Stones on the causeway must hit a guard before they hit a motor. The guard runs round the underside of the vehicle in four equal lengths, one to each corner, and yours is one of them.

Datum: vehicle centre, floor at z = 0. It hangs from a ledge whose underside is at z = 98.6 and carries on the line of the skirt above, with outer faces at x = 695 and y = 1,190 and the corner cut off 112 mm each way at 45°. It meets its neighbours at x = 0 and y = 0. The lowest piece of the drive units is at z = 57; the ground clearance must stay above 40. Up to two 4 mm sensor leads come in through the middle of the cut corner, in a grommet for a 32 mm hole. Wet, gritty, painted. 80 a year.

The lower edge has to lie between 57 and 40 mm, and I put it at 52: on level ground, a stone that passes under it also passes under the drive units. That makes a strip 46.6 mm high.

S235 sheet, 4.76 mm thick, is laser-cut flat with its hole and bent twice by 45°, with a 6 mm inner radius that is larger than the thickness. One length spans the whole corner, so the seams lie in the straight runs, away from the corner that gets knocked.

The 32 mm hole sits at half height. The strip is then the same either way up, and turned over it fits the opposite hand, so one drawing serves all four corners. For that reason the 0.5 mm chamfer for the paint runs along both long edges and not just the lower one. The hole leaves about 7 mm of metal above and below.

CAD program (CadQuery, mm):

```python
"""Apron quarter. Carries the skirt on under the ledge, so that a stone meets it before a motor. The sensor leads come in at its corner.
Drawn for the corner at +x and -y; z = 0 is its lower edge, which hangs 52 above the floor."""

import math

import cadquery as cq

T5 = 4.76
T6 = 6.35
SKIRT_X = 695
SKIRT_Y = 1190
SKIRT_CHAMFER = 112
APRON = 52
LEDGE = 105
FLOOR = LEDGE - T6
DUCT_D = 32
EDGE_BREAK = 0.5  # ground on the cut edges that lie open to the hand, before painting
BEND_R = 6

APRON_H = FLOOR - APRON
APRON_HOLE = cq.Plane(
    origin=(SKIRT_X - SKIRT_CHAMFER / 2, SKIRT_CHAMFER / 2 - SKIRT_Y, APRON_H / 2),
    xDir=(1, 1, 0),
    normal=(-1, 1, 0),
)  # on the outside of the apron's corner, facing in

# A quarter of the way round: along the outer face, then back along the inner one
setback = T5 * math.tan(math.radians(45 / 2))
strip = (
    cq.Workplane("XY")
    .polyline([
        (0, -SKIRT_Y),
        (SKIRT_X - SKIRT_CHAMFER, -SKIRT_Y),
        (SKIRT_X, SKIRT_CHAMFER - SKIRT_Y),
        (SKIRT_X, 0),
        (SKIRT_X - T5, 0),
        (SKIRT_X - T5, SKIRT_CHAMFER - SKIRT_Y + setback),
        (SKIRT_X - SKIRT_CHAMFER - setback, T5 - SKIRT_Y),
        (0, T5 - SKIRT_Y),
    ])
    .close()
    .extrude(APRON_H)
    .edges("|Z and >>(1,-1,0)[-2]").fillet(BEND_R)
    .edges("|Z and >>(1,-1,0)[-1]").fillet(BEND_R + T5)
)

duct = cq.Workplane(APRON_HOLE).circle(DUCT_D / 2).extrude(2 * T5, both=True)

# above and below, as two of the four are turned over
apron = (
    strip.cut(duct)
    .faces("|Z")
    .edges("not (<X or >Y)")
    .chamfer(EDGE_BREAK)
)

result = apron
```
